The drive wheels of a 29 kg automatic vehicle need a tread that grips smooth, dry factory floors. Each wheel has a finished aluminium hub, 111 mm in diameter and 32 mm wide. Measured from its inner face, two grooves run round the rim at 8 and 24 mm, each 3 mm wide and 0.8 mm deep.

The axle is 62.5 mm above the floor. The wheel is removed downward through an opening 132 mm long. An arm stands 7 mm from the hub's inner face.

The wheel carries 120 N in normal running, 160 N over bumps and nearly 400 N for a moment when its suspension bottoms. It turns at 100 rpm both ways, with up to 9 N m, and scrubs sideways when the vehicle turns on the spot. Quantity: 400 a year.

Grip and wear call for an elastomer, and the scrubbing rules out a band that is only stretched on. I mould TPU straight onto the hub, which serves as the core and keeps the tread from shrinking.

The axle height fixes the outside diameter at 125 mm, so the tread is 7 mm thick. It drops through the 132 mm opening with 3.5 mm to spare at each end.

TPU fills both grooves and forms two ribs that hold it against side forces. Torque goes through the bond: 9 N m at 55.5 mm radius is 162 N over 11,000 mm², or 0.015 MPa. The ribs run right round and can't stop the tread from turning, and TPU doesn't hold reliably on bare aluminium. So the hub's rim, grooves included, is blasted and coated with a bonding agent for TPU before it goes into the mould.

The mould parts at mid-width. One degree of draft to each side lets it open and leaves a crown of 0.3 mm. The tread's edges are rounded to 3 mm.

The model, in build123d:

```python
"""Tyre. Crowned by its draft to both sides."""

from math import radians, tan
from build123d import *

DRAFT = 1
WHEEL_D = 125
WHEEL_W = 32
TREAD = 7
TREAD_R = 3
HUB_D = WHEEL_D - 2 * TREAD
RIM_GROOVE_W, RIM_GROOVE_DEPTH, RIM_GROOVE_ZS = 3, 0.8, (8, 24)  # the tyre's keys


def rim_grooves():
    with BuildSketch(Plane.XZ) as grooves:
        with Locations(*[(HUB_D / 2, z) for z in RIM_GROOVE_ZS]):
            Rectangle(RIM_GROOVE_DEPTH, RIM_GROOVE_W, align=(Align.MAX, Align.CENTER))
    return grooves.sketch


with BuildPart() as tyre:
    with BuildSketch(Plane.XZ) as section:
        shoulder = WHEEL_D / 2 - WHEEL_W / 2 * tan(radians(DRAFT))
        Polygon((HUB_D / 2, 0), (shoulder, 0), (WHEEL_D / 2, WHEEL_W / 2), (shoulder, WHEEL_W), (HUB_D / 2, WHEEL_W), align=None)
        fillet(section.vertices().group_by(Axis.X)[1], TREAD_R)
    revolve(axis=Axis.Z)
    revolve(rim_grooves(), Axis.Z)

result = tyre.part
```
